The wiring space in a robot arm's cast foot is open underneath and needs a cover. The foot has a round recess for it, Ø163 and 4 mm deep from the sole. Four M3 threads lie in the recess's floor on Ø154, at 45° to the foot's sides.

Inside the screws, a foam ring of Ø142 to 147 stands 0.5 mm proud of that floor and must be pressed level with it, to IP54. The foot stands on a flat plate, so nothing may project below the sole. The M3 button heads are 1.65 mm high.

The cover carries no load from the arm. It comes off only for wiring work. Make 400 a year.

A flat disc does the whole job, so I laser-cut it from 5052-H32 sheet with no bending and no second operation.

The thickness has to press the foam between four screws yet leave room for their heads. At 1.5 mm, sheet and button head take 1.5 + 1.65 = 3.15 mm of the 4 mm recess, so 0.85 mm stays free above the plate.

The outside is Ø162, which leaves 0.5 mm all round in the recess. The four holes are Ø3.5 on Ø154, with their centres 4 mm from the edge. They lie outside the foam ring, so no screw pierces the seal.

CAD program (FreeCAD, mm):

```python
"""Foot lid."""

import math
import FreeCAD as App
import Part
from FreeCAD import Vector

CLEAR = {2: 2.4, 3: 3.5, 4: 4.5, 5: 5.5, 6: 6.6, 8: 9}
LID = 162
LID_THICK = 1.5
LID_CIRCLE = 154


def spaced(count, first=0):
    return [first + 360 * k / count for k in range(count)]


def polar(radius, angle):
    return radius * math.cos(math.radians(angle)), radius * math.sin(math.radians(angle))


def on_circle(diameter, angles):
    return [polar(diameter / 2, a) for a in angles]


def drill(shape, points, diameter, z0, z1):
    holes = [Part.makeCylinder(diameter / 2, z1 - z0, Vector(x, y, z0)) for x, y in points]
    return shape.cut(holes)


lid = Part.makeCylinder(LID / 2, LID_THICK)
lid = drill(lid, on_circle(LID_CIRCLE, spaced(4, 45)), CLEAR[3], 0, LID_THICK)

result = lid
Part.show(result)
```
